- Holds the two bearings of a pedal-driven crankshaft in a welded steel frame.
- Neighbour: a box beam, 50 mm wide and 100 mm deep with 3 mm walls. The crankshaft crosses it at mid-depth. Datum: the beam's middle plane.
- Bearings: two 6006 (30 x 55 x 13 mm). Their outer faces lie 28 mm to the left and 50 mm to the right of the datum, where the shaft's shoulder and retaining ring stand.
- The bearings go in from the two ends and must not creep inward. Their seats must be in line.
- Load: up to 6.0 kN on the left bearing and 5.3 kN on the right, reversing with each turn, for 1.8 million turns.
- Dry, under a cover; 2,000 a year.

Two seats in line, in a frame that warps as it is welded, decide the method. The housing is a turned mild-steel sleeve, 65 mm across and 78 mm long, pre-bored undersize. It is welded through the beam first. Then one boring pass straight through brings both seats to 54.98 mm, a press fit for the 55 mm bearings.

A through bore leaves no shoulders, so two grooves, 58 mm across and 2.15 mm wide, take standard circlips. They lie just inside the bearings, which are pressed against them from each end. The wall is 5 mm at the seats and 3.5 mm at the grooves.

The ends follow the bearings' outer faces: the sleeve stands 3 mm out of the beam on the left and 25 mm on the right, with room for a fillet weld on both sides. Chamfers of 0.5 mm lead the bearings in. The welds see the reversing load and are the place to watch in an endurance run.

The model, in OpenSCAD:

```openscad
// Crank housing.

$fn = 96;

BEARING_FIT = 0.02;
BEARING_6006 = [30, 55, 13, 38.2];  // bore, outside, width, inner ring
HOUSING_D = 65;
HOUSING_LEFT = -28;
HOUSING_RIGHT = 50;
HOUSING_SEAT = BEARING_6006[1] - BEARING_FIT;  // N7
HOUSING_CLIP = [47, 58, 2, 2.15];

// A profile of [radius, z] turned about z.
module turned(profile) {
    rotate_extrude() polygon(profile);
}

// A bearing housing, bored right through; the grooves for its circlips begin at these heights.
module housing(d, seat, ends, grooves, clip) {
    low = ends[0];
    high = ends[1];
    difference() {
        turned([
            [d / 2, low],
            [d / 2, high],
            [seat / 2 + 0.5, high],
            [seat / 2, high - 0.5],
            [seat / 2, low + 0.5],
            [seat / 2 + 0.5, low]
        ]);
        for (z = grooves)
            translate([0, 0, z]) cylinder(d = clip[1], h = clip[3]);
    }
}

housing(
    HOUSING_D,
    HOUSING_SEAT,
    [HOUSING_LEFT, HOUSING_RIGHT],
    [HOUSING_LEFT + BEARING_6006[2], HOUSING_RIGHT - BEARING_6006[2] - HOUSING_CLIP[3]],
    HOUSING_CLIP
);
```
